The case closes the lower end of an actuator that tilts a solar panel. It holds the gears' grease, and the whole thrust passes through it: 3.4 kN rated, 4.2 kN at the motor's current limit. 2,000 a year, outdoors, IP54.

Origin: the foot pin's axis, on the centreline; up is along the actuator.
- The 8 mm pin runs in two flanged bushes, 10 mm outside and 12 mm long, whose flanges seat 60 mm apart. The bracket's cheeks are 70 mm apart, its floor 32 mm below the pin. On that floor four screw heads, 10 mm across and 6 mm high, stand at ±22, ±20 mm. The actuator swings through 91 degrees.
- Above, at 35 mm, lies a plate 62 mm wide, from 65 mm in front to 22 mm behind, on a gasket 0.4 mm thick when fitted.
- Four M4 x 40 screws at ±24.5, ±14.5 mm enter threads that start at 41.4 mm and are 13 mm deep.
- Gears turn between 23 and 33 mm: 36 mm across on the screw, 19 mm on the idler's pin and 20 mm on the motor's shaft, 43 mm in front, where a 15 mm hub reaches down to 16 mm. The screw's end reaches down to 12 mm.
- The idler's 6 mm pin, 25.5 mm in front, is pressed into that plate, ends at 16.5 mm and needs support there too.
- An M12 x 1.5 cable gland enters from the right, 42 mm in front and 16 mm up.

This is a closed pot with a strong eye across its floor, so it is die-cast in A380 with 2.5 mm walls, which thin to 1.5 mm at the foot beside the screws' wells. Two core pulls form the eye, which is then reamed through in line.

**Eye.** A bar about 15 mm thick runs from side to side. Its top is at 7.5 mm, which leaves 4.5 mm under the turning screw. At 4.2 kN the bushes press on 2 x 12 x 10 mm, or 17.5 MPa. The ends are spot-faced 60 mm apart.

**Screws.** Their heads sink into wells from below and seat at 12 mm. The tips then reach 52 mm, with 10.6 mm of thread engaged.

**Idler pin.** A boss rises to 22.8 mm, just under the gear, and holds 6.3 mm of the pin's end, so that the pin is supported on both sides of the gear.

**Outside.** The underside slopes up toward the front, and its rear corner stays about 28 mm from the pin, clear of the bracket's floor and of the screw heads on it, whose nearest edges are 30 mm from the pin. The rim stops at 34.6 mm to leave room for the gasket. The gland gets a thickened wall and a 19 mm spot face.

The model, in build123d:

```python
"""Gear case."""

from math import copysign, radians, tan
from build123d import *

CAST_STOCK = 0.5  # on those faces of a die casting that are machined
CAST_BLEND = 1
DOWEL_OVER = 0.1
SPOT_FACE_D = 14
EYE_BUSH_D = 10
CASE_WIDTH, CASE_FRONT, CASE_BACK, CASE_FOOT, CASE_TOP, CASE_WALL, CASE_EYE = 62, -65, 22, -18, 35, 2.5, 60
CASE_SCREW_SEAT = 12
DECK_GAP = 0.4
CASE_HOLE_D, CASE_WELL_D, CASE_CORE_D = 4.8, 8.2, 7.6  # ISO 273 coarse holes and counterbores for ISO 4762 M4, and the mouths of their cores
CASE_RIM = CASE_TOP - DECK_GAP
GLAND_AT = (-42, 16)
GLAND_SEAT = 30.3
GLAND_FACE_D = 19
GLAND_THREAD = 12
PORTS = [(x, y) for x in (-24.5, 24.5) for y in (-14.5, 14.5)]
TILT_MODULE, TILT_TEETH, TILT_GEARS_Z = 1, (34, 17, 18), 23  # wheel, idler, pinion
IDLER_PIN_D = 6
IDLER_SEAT = 8
IDLER_Y = -TILT_MODULE * (TILT_TEETH[0] + TILT_TEETH[1]) / 2
PITCH = {2: 0.4, 3: 0.5, 4: 0.7, 5: 0.8, 6: 1, 8: 1.25}  # ISO 261 coarse
CLEAR = {2: 2.4, 3: 3.4, 4: 4.5, 5: 5.5, 6: 6.6, 8: 9}  # ISO 273 medium
SIDES = (1, -1)  # right, left
SIDE, FRONT = Plane.YZ, Plane.XZ
CUT, KEEP = Mode.SUBTRACT, Mode.INTERSECT
CENTRE = [(0, 0)]


def outline(*corners):
    """A polygon; a third number rounds that corner."""
    with BuildSketch() as s:
        Polygon(*[c[:2] for c in corners], align=None)
        for c in corners:
            if len(c) > 2 and c[2] > 0:
                fillet(s.vertices().sort_by_distance((c[0], c[1], 0))[0], c[2])
    return s.sketch


def symmetric(*corners):
    """An outline from its right half."""
    return outline(*corners, *[(-c[0], *c[1:]) for c in reversed(corners)])


def pads(width, height, at=CENTRE, r=0):
    with BuildSketch() as s:
        with Locations(*at):
            RectangleRounded(width, height, r) if r else Rectangle(width, height)
    return s.sketch


def discs(d, at=CENTRE):
    with BuildSketch() as s:
        with Locations(*at):
            Circle(d / 2)
    return s.sketch


def pull(sketch, start, end, taper=0, mode=Mode.ADD, on=Plane.XY, nose=0):
    """Extrudes a sketch from start to end along the plane's normal; the taper is its draft toward the end, the nose a radius round that end."""
    solids = []
    for face in sketch.faces():
        with BuildPart() as feature:
            extrude(face, end - start, dir=(0, 0, 1))
            if taper:
                draft([wall for wall in feature.faces() if abs(wall.normal_at().Z) < 0.5], Plane.XY, taper if end > start else -taper)
            if nose:
                fillet(feature.faces().sort_by(Axis.Z)[-1 if end > start else 0].edges(), nose)
        solids.append(on.offset(start).location * feature.part)
    add(solids, mode=mode)


def creases(hollow):
    """The sharp edges of the piece being built: its inside corners, or its outside ones."""
    sides = {}
    for wall in faces():
        for rim in wall.edges():
            sides.setdefault(rim, []).append((wall.normal_at(rim @ 0.5), rim % 0.5))
    return [rim for rim, ((one, along), *others) in sides.items() for other, _ in others if one.cross(other).dot(along) * (-1 if hollow else 1) > 0.2]


def blend(r=CAST_BLEND, where=lambda middle: True, hollow=True):
    """Fillets the inside corners so far; on a core, which is subtracted later, the outside ones."""
    fillet([rim for rim in creases(hollow) if where(rim @ 0.5)], r)


def spin(*profile, at=CENTRE, mode=Mode.ADD, on=Plane.XY):
    """Revolves a profile of (radius, height) about the plane's normal at each place."""
    with BuildPart() as feature:
        revolve(FRONT * outline(*profile), Axis.Z)
    add([on.location * Pos(*p) * feature.part for p in at], mode=mode)


def holes(d, at, start, end, on=Plane.XY):
    pull(discs(d, at), start, end, mode=CUT, on=on)


def cored(size, at, start, end):
    """Tapered leads, cast undersize where a hole will be bored."""
    way, d = (1 if end > start else -1), size - PITCH[size] - CAST_STOCK
    pull(discs(d, at), start - way * CAST_STOCK, start + way * min(abs(end - start) + 2 * PITCH[size], 3 * d), 2.5, CUT, nose=0.8)


def case_plan(inset=0, back=CASE_BACK):
    x = CASE_WIDTH / 2 - inset
    return symmetric((x - 11 + 0.6 * inset, CASE_FRONT + inset, 5 - inset), (x, CASE_FRONT + 11 + 0.4 * inset, 5 - inset), (x, back - inset, 5 - inset))


def case_bosses():
    return pads(19.5, 19.5, [(x + copysign(3.2, x), y + copysign(2.9, y)) for x, y in PORTS], 6.5)


def case_body(inset):
    with BuildPart() as p:
        pull(case_plan(inset), CASE_RIM, CASE_FOOT - 1, 1.25 if inset else 1)
        pull(outline((-75, 5 + 1.1 * inset), (-30, CASE_FOOT + inset, 30), (30, CASE_FOOT + inset), (30, CASE_TOP), (-75, CASE_TOP)), -40, 40, mode=KEEP, on=SIDE)
    return p.part


def eye_core(d, reach, side):
    """One of two tapered pins that core an eye from its ends."""
    with BuildPart() as p:
        spin((0, 0), (d / 2 - 0.3 - reach * tan(radians(1.75)), 0), (d / 2 - 0.3, side * reach), (d / 2 + 1, side * (reach + 40)), (0, side * (reach + 40)), on=SIDE)
    return p.part


def gear_case_casting():
    idler = [(0, IDLER_Y)]
    with BuildPart() as room:
        add(case_body(CASE_WALL))
        pull(symmetric((8, CASE_FOOT), (7.3, 7.5, 7)), -40, 40, mode=CUT, on=SIDE)  # the eye runs across the floor
        pull(case_bosses(), CASE_FOOT, CASE_TOP, 1.25, CUT)
        pull(pads(18, 30, [(s * 28.5, 0) for s in SIDES]), CASE_FOOT, 4, 1.5, CUT)
        spin((0, CASE_FOOT), (11, CASE_FOOT), (6.3, CASE_FOOT + 8, 3), (5.4, TILT_GEARS_Z - 0.2), (0, TILT_GEARS_Z - 0.2), at=idler, mode=CUT)
        pull(pads(12, 18, [(CASE_WIDTH / 2 - 1, GLAND_AT[0])], 2), CASE_FOOT, GLAND_AT[1] + 9, 1.25, CUT)
        blend(0.8, lambda middle: middle.Z < CASE_RIM - 0.01, hollow=False)
    with BuildPart() as p:
        add(case_body(0))
        add([room.part, *(eye_core(EYE_BUSH_D, CASE_WIDTH / 2, s) for s in SIDES)], mode=CUT)
        pull(pads(CASE_EYE - 8, 9, r=2), CASE_FOOT, -7.5, 3, CUT, nose=CAST_BLEND)  # cored under the eye and the idler
        pull(discs(7.5, idler), CASE_FOOT, 9, 2, CUT, nose=CAST_BLEND)
        cored(IDLER_PIN_D, idler, TILT_GEARS_Z, TILT_GEARS_Z - IDLER_SEAT + 2)
        pull(discs(CASE_CORE_D, PORTS), CASE_FOOT, CASE_SCREW_SEAT - CAST_STOCK, 1.25, CUT)
        pull(discs(CLEAR[4], PORTS), CASE_SCREW_SEAT - CAST_STOCK, CASE_TOP, -1.25, CUT)
    return p.part


with BuildPart() as p:
    add(gear_case_casting())
    holes(CASE_WELL_D, PORTS, CASE_FOOT, CASE_SCREW_SEAT)
    holes(CASE_HOLE_D, PORTS, CASE_SCREW_SEAT, CASE_TOP)
    holes(EYE_BUSH_D, CENTRE, -40, 40, SIDE)
    for s in SIDES:
        holes(SPOT_FACE_D, CENTRE, s * CASE_EYE / 2, s * 40, SIDE)
    r, floor = (IDLER_PIN_D + DOWEL_OVER) / 2, TILT_GEARS_Z - IDLER_SEAT
    spin((0, TILT_GEARS_Z), (r, TILT_GEARS_Z), (r, floor), (0, floor - 0.6 * r), at=[(0, IDLER_Y)], mode=CUT)
    holes(GLAND_THREAD, [GLAND_AT], 20, 40, SIDE)
    holes(GLAND_FACE_D, [GLAND_AT], GLAND_SEAT, 40, SIDE)

result = p.part
```
